In our robot's arm a tube lies across between two beams. It houses a motor, and it also ties the beams together. One end is fixed already; design the piece that joins the other end to its beam.

Datum: the beam's inner face, on the tube's axis. The tube is aluminium, 70 mm outside and 63 mm inside, and will be cut to length and drilled to suit you. The motor's tail stands 29 mm from the datum. The beam's wall there is 4 mm thick, with a 22 mm hole on the axis and four countersunk M4 holes on a 40 mm circle, at 45 degrees to the beam. Screws go in from the far side.

When the turret slews, the joint sees an estimated 220 N m of bending. A 9 mm cable comes through to the motor. Some of its cores plug into the motor's tail; the rest leave for another motor through a 12 mm hole in the tube's side, centred 23 mm from the datum. One per robot, 12 a year.

Bending of 220 N m wants a long hold in the tube and a wide foot on the beam. I turn the cap from 6061-T6 bar: a 2 mm flange of 70 mm, as wide as the tube, and a spigot 14 mm long. The spigot is 62.94 mm across, 0.06 mm under the tube's bore, so it slides in but can't rock much.

Four M4 threads in the flange's face take the beam's screws. If the joint pries about the flange's edge, the hardest-pulled screw sees about 1.9 kN, which M4 carries.

Four more M4 threads stand radially in the spigot, 8 mm from the beam, and hold the tube. They are turned 45 degrees from the others, so the holes don't meet.

A 20 mm bore passes the cable. The cap ends 16 mm from the beam, 1 mm short of the hole in the tube's side, which leaves 13 mm before the motor. The 9 mm jacket can't turn in that, so it's stripped back to the bore, and only the loose cores turn there.

The part in build123d (millimetres):

```python
"""Elbow barrel cap."""

import math
from build123d import *

ELBOW_BARREL = 70
BARREL_CAP = 2
BARREL_PCD = 40
BARREL_SPIGOT, BARREL_SCREW_Z = 14, 8  # a cap's length in its barrel, and from the beam to the four screws that hold it there
PITCH = {2.5: 0.45, 3: 0.5, 4: 0.7, 5: 0.8, 6: 1, 8: 1.25, 10: 1.5, 12: 1.5}  # M12 is a fine thread
LEAD_IN = 0.5
RUN = 0.06


def polar(r, angle):
    return (r * math.cos(math.radians(angle)), r * math.sin(math.radians(angle)))


def ring(pcd, count, start=0):
    return [polar(pcd / 2, start + k * 360 / count) for k in range(count)]


def outline(*corners):
    """A face through corners (x, y) or (x, y, radius)."""
    edges, ends = [], []
    for before, corner, after in zip(corners[-1:] + corners[:-1], corners, corners[1:] + corners[:1]):
        p = Vector(corner[:2])
        u, v = (Vector(before[:2]) - p).normalized(), (Vector(after[:2]) - p).normalized()
        r, half = corner[2] if len(corner) > 2 else 0, math.acos(max(-1, min(1, u.dot(v)))) / 2
        ends.append((p + u * (r / math.tan(half)), p + v * (r / math.tan(half))))
        if r:
            edges.append(Edge.make_three_point_arc(ends[-1][0], p + (u + v).normalized() * (r / math.sin(half) - r), ends[-1][1]))
    edges += [Edge.make_line(a[1], b[0]) for a, b in zip(ends, ends[1:] + ends[:1]) if (a[1] - b[0]).length > 1e-6]
    face = Face(Wire(edges))
    return face if face.normal_at().Z > 0 else -face


def spun(*points):
    """The solid of a half section (r, z[, radius]) about z."""
    return Solid.revolve(Plane.XZ.location * outline(*points), 360, Axis.Z)


def turned(outside, bore=(), z=0, edge=LEAD_IN):
    """Revolves steps (diameter, length) from z upward, outside and bore alike; every corner that stands out gets a lead-in chamfer."""
    def flank(steps):
        points, at = [], z
        for d, length in steps:
            points += [Vector(d / 2, at), Vector(d / 2, at + length)]
            at += length
        return points
    total = sum(length for _, length in outside)
    bore = [*bore[:-1], (bore[-1][0], total - sum(length for _, length in bore[:-1]))] if bore else [(0, total)]
    points, section = flank(outside) + flank(bore)[::-1], []
    for a, p, b in zip(points[-1:] + points[:-1], points, points[1:] + points[:1]):
        sharp = p.X > 0 and (p - a).cross(b - p).Z > 0 and min((p - a).length, (b - p).length) > 2.5 * edge
        section += [p + (a - p).normalized() * edge, p + (b - p).normalized() * edge] if sharp and edge else [p]
    add(spun(*[(p.X, p.Y) for p in section]))


def under(z, points=((0, 0),)):
    return [Pos(x, y, z) * Rot(180, 0, 0) for x, y in points]


def facing(at, way, x_dir=None):
    return Plane(origin=at, x_dir=x_dir, z_dir=way).location


def radial(d, z, count=4):
    """Places round a cylinder about z."""
    return [facing((x, y, z), (x, y, 0), (0, 0, 1)) for x, y in ring(d, count)]


def sink(places, *section):
    """Cuts a hole of half section (r, depth) at each place."""
    add([place * spun((0, 0), *[(r, -depth) for r, depth in section], (0, -section[-1][1])) for place in places], mode=Mode.SUBTRACT)


def tapped(m, depth, places):
    """A blind thread, with its tap drill three pitches deeper."""
    core = (m - PITCH[m]) / 2
    sink(places, (m / 2, 0), (m / 2, depth), (core, depth), (core, depth + 3 * PITCH[m]))


d = ELBOW_BARREL

spigot = d - 7 - RUN
with BuildPart() as part:  # through it the barrel ties one beam to the other
    turned([(d, BARREL_CAP), (spigot, BARREL_SPIGOT)], [(20, 0)])
    tapped(4, 10, under(0, ring(BARREL_PCD, 4, 45)) + radial(spigot, BARREL_SCREW_Z))

result = part.part
```
